Design the plate that closes a gear chamber and holds its upper bearings and motor. Coordinates in mm from the output axis.

- **Bushes:** 14 outside at (0, 0); 8 at (29.92, 12.70) and (41.16, -7.59). Sideways load up to 1 kN each.
- **Sliding 6 mm shaft:** (30.71, -30.52).
- **Motor, on top:** 12 mm pilot at (19.56, -23.28), four M3 on a 28 mm circle. Gears run close below.
- **Housing posts:** M4 at (53.77, 12.65) and (-16.33, ±11.00); 4 mm dowels at (0.50, ±32.04).
- **On top:** M3 spacers at (-11, 19.5), (47, 22), (-7, -18.5); M2 switch screws at (20.26, 13.72), (15.51, 21.94); M4 earth at (36, 34).

The chamber is 42.5 mm in radius about (19, 0). Keep clear of the cable well at its +y edge, between the dowel and x = 31; it reaches in to 28.8 mm from the output axis and 21.9 mm from (29.92, 12.70). Gear centres must hold. 4,000 a year.

Everything lies in one plane, so a flat plate is enough. Mild steel, 4 mm thick, gives the bushes a firm seat and the M3 and M4 screws a thread without inserts.

The laser cuts the outline, a 42 mm radius that leaves 0.5 mm to the chamber wall, with a bay for the cable well. A laser edge is too rough and too loosely placed for bearings. The bush seats, motor pilot, shaft hole and dowel holes are therefore cut small and finished on the mill in one clamping, which sets the gear centres. The two dowels then place the plate, and the three screws pass through 4.5 mm holes that only clamp.

The motor's screws come from below, so their holes are countersunk to keep the heads out of the gears. Zinc plating protects the plate, with the fits masked.

CAD program (FreeCAD, mm):

```python
"""Gear plate."""

import FreeCAD as App
import Part
from FreeCAD import Vector
from math import acos, atan2, cos, degrees, dist, radians, sin, sqrt

CENTRE = (19, 0)
WELL = (13, 31, 2.9)
SECTOR, SLOW_PINION = (1.25, 40, -0.3, 19.5, 34.1), (1.25, 12, 0.3, 19.2, 34.7)
SLOW_WHEEL, FAST_PINION = (0.8, 46, -0.3, 34.7, 43.7), (0.8, 12, 0.3, 34.2, 44.5)
FAST_WHEEL, IDLER, MOTOR_PINION = (0.7, 51, 0, 44.5, 48.5), (0.7, 21, 0, 44.5, 48.5), (0.7, 17, 0, 39, 49.5)  # the idler never leaves the motor pinion
OUT_D = 24
BUSHES = {"main": (OUT_D, 28, 12, 0, 0), "top": (12, 14, 5, 20, 1), "slow": (8, 10, 7.5, 15, 1),
          "small": (6, 8, 4, 12, 1), "cover": (8, 10, 8, 0, 0), "idler": (6, 8, 4, 0, 0)}  # bore, outside, length, flange and its thickness
PLATE_T = 4
PLATE_R = 42
POST_R = 37
DOWEL_D = 4
MOTOR_PILOT = 12
MOTOR_CIRCLE = 28
MOTOR_WAY = 147
IDLER_PIN = BUSHES["idler"][0]
CAM_WAY = 30
SWITCH_AT = (24.4, 6.5)
SWITCH_HOLES = 9.5
SPACERS, EARTH = [(-11, 19.5), (47, 22), (-7, -18.5)], (36, 34)


def polar(r, angle, at=(0, 0)):
    return at[0] + r * cos(radians(angle)), at[1] + r * sin(radians(angle))


def bearing(a, b):
    return degrees(atan2(b[1] - a[1], b[0] - a[0]))


def centres(a, b):
    return a[0] * (a[1] + b[1]) / 2


def tip_d(gear):
    return gear[0] * (gear[1] + 2 + 2 * gear[2])


SLOW = polar(centres(SECTOR, SLOW_PINION), 23)
FAST = polar(centres(SLOW_WHEEL, FAST_PINION), -61, SLOW)
RELEASE = polar(centres(FAST_WHEEL, IDLER), 245.5, FAST)
MOTOR = polar(centres(IDLER, MOTOR_PINION), MOTOR_WAY, RELEASE)
PLATE_SCREWS = [polar(POST_R, a, CENTRE) for a in (20, 162.7, -162.7)]  # the last two posts stop the sector
DOWELS = [polar(POST_R, a, CENTRE) for a in (120, 240)]
MOTOR_SCREWS = [polar(MOTOR_CIRCLE / 2, MOTOR_WAY + a, MOTOR) for a in range(45, 360, 90)]
SWITCH_TURN = App.Rotation(Vector(0, 0, 1), CAM_WAY)
SWITCH_SCREWS = [tuple(SWITCH_TURN.multVec(Vector(SWITCH_AT[0], SWITCH_AT[1] + s * SWITCH_HOLES / 2, 0)))[:2]
                 for s in (-1, 1)]


def on_line(p, angle, c, r):
    """Where the line from p at the angle leaves the circle about c."""
    dx, dy = c[0] - p[0], c[1] - p[1]
    ux, uy = cos(radians(angle)), sin(radians(angle))
    return polar(dx * ux + dy * uy + sqrt(r ** 2 - (dx * uy - dy * ux) ** 2), angle, p)


def on_circles(a, ra, b, rb):
    """Where the circles about a and b meet, on the left of the way from a to b."""
    d = dist(a, b)
    return polar(ra, bearing(a, b) + degrees(acos((ra ** 2 + d ** 2 - rb ** 2) / (2 * ra * d))), a)


def line(p, q):
    return Part.LineSegment(Vector(*p, 0), Vector(*q, 0)).toShape()


def arc(c, r, p, q):
    """The short arc about c from p to q."""
    middle = polar(r, bearing(c, ((p[0] + q[0]) / 2, (p[1] + q[1]) / 2)), c)
    return Part.Arc(Vector(*p, 0), Vector(*middle, 0), Vector(*q, 0)).toShape()


def well_outline(x0, x1, gap):
    """All the room that the sector and the slow wheel leave behind the cable entry"""
    left, right = (x0, 20), (x1, 20)
    side = bearing(CENTRE, DOWELS[0])
    hub = (0, 0)
    sector_r = tip_d(SECTOR) / 2 + gap
    wheel_r = tip_d(SLOW_WHEEL) / 2 + gap
    r, rim_r = 2.5, 2

    # centres of the rounds, from the right rim to the left one
    a = on_line(polar(rim_r, 0, right), 90, CENTRE, PLATE_R - rim_r)
    b = on_line(polar(r, 180, right), 90, SLOW, wheel_r + r)
    c = on_circles(hub, sector_r + r, SLOW, wheel_r + r)
    d = on_line(polar(r, side - 90, left), side, hub, sector_r + r)
    e = on_line(polar(rim_r, side + 90, left), side, CENTRE, PLATE_R - rim_r)

    # where the rounds touch their neighbours
    p = [polar(PLATE_R, bearing(CENTRE, a), CENTRE), polar(rim_r, 180, a),
         polar(r, 0, b), polar(wheel_r, bearing(SLOW, b), SLOW),
         polar(wheel_r, bearing(SLOW, c), SLOW), polar(sector_r, bearing(hub, c), hub),
         polar(sector_r, bearing(hub, d), hub), polar(r, side + 90, d),
         polar(rim_r, side - 90, e), polar(PLATE_R, bearing(CENTRE, e), CENTRE)]
    return [arc(a, rim_r, p[0], p[1]), line(p[1], p[2]),
            arc(b, r, p[2], p[3]), arc(SLOW, wheel_r, p[3], p[4]),
            arc(c, r, p[4], p[5]), arc(hub, sector_r, p[5], p[6]),
            arc(d, r, p[6], p[7]), line(p[7], p[8]),
            arc(e, rim_r, p[8], p[9])]


PLATE_SEATS = [((0, 0), BUSHES["top"][1]), (SLOW, BUSHES["small"][1]), (FAST, BUSHES["small"][1]), (RELEASE, IDLER_PIN),
               (MOTOR, MOTOR_PILOT + 0.03), *[(at, DOWEL_D) for at in DOWELS]]
PLATE_HOLES = [(at, 4.5) for at in PLATE_SCREWS]
PLATE_TAPS = [(EARTH, 4), *[(at, 3) for at in SPACERS], *[(at, 2) for at in SWITCH_SCREWS]]


def plate_outline():
    well = well_outline(*WELL)
    start, end = well[-1].Vertexes[-1].Point, well[0].Vertexes[0].Point
    rim = Part.Arc(start, Vector(*polar(PLATE_R, -90, CENTRE), 0), end).toShape()
    return Part.Face(Part.Wire(well + [rim]))


plate = plate_outline().extrude(Vector(0, 0, PLATE_T))
holes = [Part.makeCylinder(d / 2, PLATE_T, Vector(*at, 0)) for at, d in PLATE_SEATS + PLATE_HOLES + PLATE_TAPS]
for at in MOTOR_SCREWS:
    holes.append(Part.makeCylinder(1.7, PLATE_T, Vector(*at, 0)))
    holes.append(Part.makeCone(3.4, 1.7, 1.7, Vector(*at, 0)))

result = plate.cut(holes).removeSplitter()
Part.show(result)
```
